The suction fan of a cleaning robot has an ABS scroll, open below. This part closes it and lets the air in. Datum: the fan's axis, and the scroll's lower edge at z 0, z upward.

1. The scroll's inner wall has a radius of 33 mm about (0, 2.5), then 38 mm about (0, -2.5), and ends in an outlet from x -38 to -12 at y -37. The wall is 1.5 mm thick.
2. The impeller's neck, 23.2 mm across, reaches from z 0.8 down to z -0.9 and turns at 17,000 rpm.
3. The fan floats on three posts of 4.6 mm at (40.5, 3), (-45.5, -3) and (14, -35.5), between rubber washers 11 mm across. The scroll has ears there.
4. A foam ring, 28 to 38 mm across, presses from below.
5. Pressure is 1.4 kPa, and the joint must be tight for life.
6. 60,000 a year.

A joint that stays tight and is never opened can be welded, so the base is ABS like the scroll. It is a flat plate, 1.5 mm thick, with the scroll's outer plan, moulded between two plates.

To place the scroll for welding, a rib 1 mm high follows the inside of its wall with 0.1 mm of play. It stops at the outlet, so the air's way out stays smooth.

The weld is ultrasonic. Flat on flat, the scroll's edge and the plate would melt only in patches, and the joint could not be trusted to be tight. So the plate has a pointed ridge that melts first, 0.3 mm high, 0.6 mm wide at its foot and 0.1 mm at its tip. It runs under the middle of the scroll's wall and along all of it, but not across the outlet. Before the ridge melts, the scroll stands 0.3 mm high, and the rib still guides it by 0.7 mm.

The inlet is a 24 mm hole. The impeller's neck runs inside it with 0.4 mm all round. Air that leaks back through that ring has about 30 mm², some 7% of the inlet; a tighter gap would risk rubbing at 17,000 rpm. The plate's flat underside is the seat for the foam ring.

Three ears, 10 mm wide, lie under the scroll's own. Their holes are 5.6 mm, about half a millimetre clear of the posts all round, so the posts do not touch the fan.

CAD program (CadQuery, mm):

```python
"""Fan base. The scroll's lower edge, the brief's z 0, is at z 33.5 here."""

import math
import cadquery as cq

THIN = 1.5
BOSS = 4.6
FAN_BASE = 32
FAN_INLET = 24
FAN_EARS = [(40.5, 3), (-45.5, -3), (14, -35.5)]
OUTLET_Y = -37
SHIFT = 2.5


def lean(height, angle):
    return abs(height) * math.tan(math.radians(angle))


def scroll_sizes(grow):
    """Radius of the small arc, radius of the big arc and x of the tongue."""
    return 33 + grow, 38 + grow, -12 + grow


def scroll_outline(grow, z, end=OUTLET_Y):
    small, big, tongue = scroll_sizes(grow)
    return (
        cq.Workplane("XY", origin=(0, 0, z))
        .moveTo(tongue, end)
        .lineTo(tongue, SHIFT - math.sqrt(small ** 2 - tongue ** 2))
        .threePointArc((small, SHIFT), (0, small + SHIFT))
        .threePointArc((-big * math.sqrt(0.5), big * math.sqrt(0.5) - SHIFT), (-big, -SHIFT))
        .lineTo(-big, end)
        .close()
    )


def sloped_scroll(grow0, grow1, z0, z1, end):
    """The scroll's outline as a solid whose walls lean from grow0 at z0 to grow1 at z1."""
    small0, big0, tongue0 = scroll_sizes(grow0)
    small1, big1, tongue1 = scroll_sizes(grow1)
    high = z1 - z0
    small = (
        cq.Workplane(obj=cq.Solid.makeCone(small0, small1, high, angleDegrees=270))
        .rotate((0, 0, 0), (0, 0, 1), 180)
        .translate((0, SHIFT, z0))
    )
    big = (
        cq.Workplane(obj=cq.Solid.makeCone(big0, big1, high, angleDegrees=90))
        .rotate((0, 0, 0), (0, 0, 1), 90)
        .translate((0, -SHIFT, z0))
    )
    outlet = (
        cq.Workplane("XZ", origin=(0, -SHIFT, 0))
        .polyline([(-big0, z0), (tongue0, z0), (tongue1, z1), (-big1, z1)])
        .close()
        .extrude(-SHIFT - end)
    )
    return big.union(small).union(outlet)


top = FAN_BASE + THIN

base = scroll_outline(THIN, FAN_BASE).extrude(THIN)
for x, y in FAN_EARS:
    ear = (
        cq.Workplane("XY", origin=(0, 0, FAN_BASE))
        .center(x * 0.925, y * 0.925)
        .slot2D(0.15 * math.hypot(x, y) + 10, 10, math.degrees(math.atan2(y, x)))
        .extrude(THIN)
    )
    base = base.union(ear)

# centres the scroll for welding
rim = scroll_outline(-0.1, top, OUTLET_Y + 1).extrude(1).cut(scroll_outline(-1.2, top).extrude(1))

# ridge under the scroll's wall, which melts first in the weld
slope = lean(0.3, 40)
ridge_top = top + 0.3
ridge = sloped_scroll(THIN / 2 + 0.3, THIN / 2 + 0.3 - slope, top, ridge_top, OUTLET_Y - 1).cut(
    sloped_scroll(THIN / 2 - 0.3, THIN / 2 - 0.3 + slope, top, ridge_top, OUTLET_Y - 2)
)
ridge_end = (
    cq.Workplane("YZ")
    .polyline([(OUTLET_Y, top), (OUTLET_Y + slope, ridge_top), (OUTLET_Y - 2, ridge_top), (OUTLET_Y - 2, top)])
    .close()
    .extrude(50, both=True)
)
ridge = ridge.cut(ridge_end)

inlet = cq.Workplane("XY", origin=(0, 0, FAN_BASE)).circle(FAN_INLET / 2).extrude(THIN)
screws = cq.Workplane("XY", origin=(0, 0, FAN_BASE)).pushPoints(FAN_EARS).circle((BOSS + 1) / 2).extrude(THIN)

result = base.union(rim).union(ridge).cut(inlet).cut(screws)
```
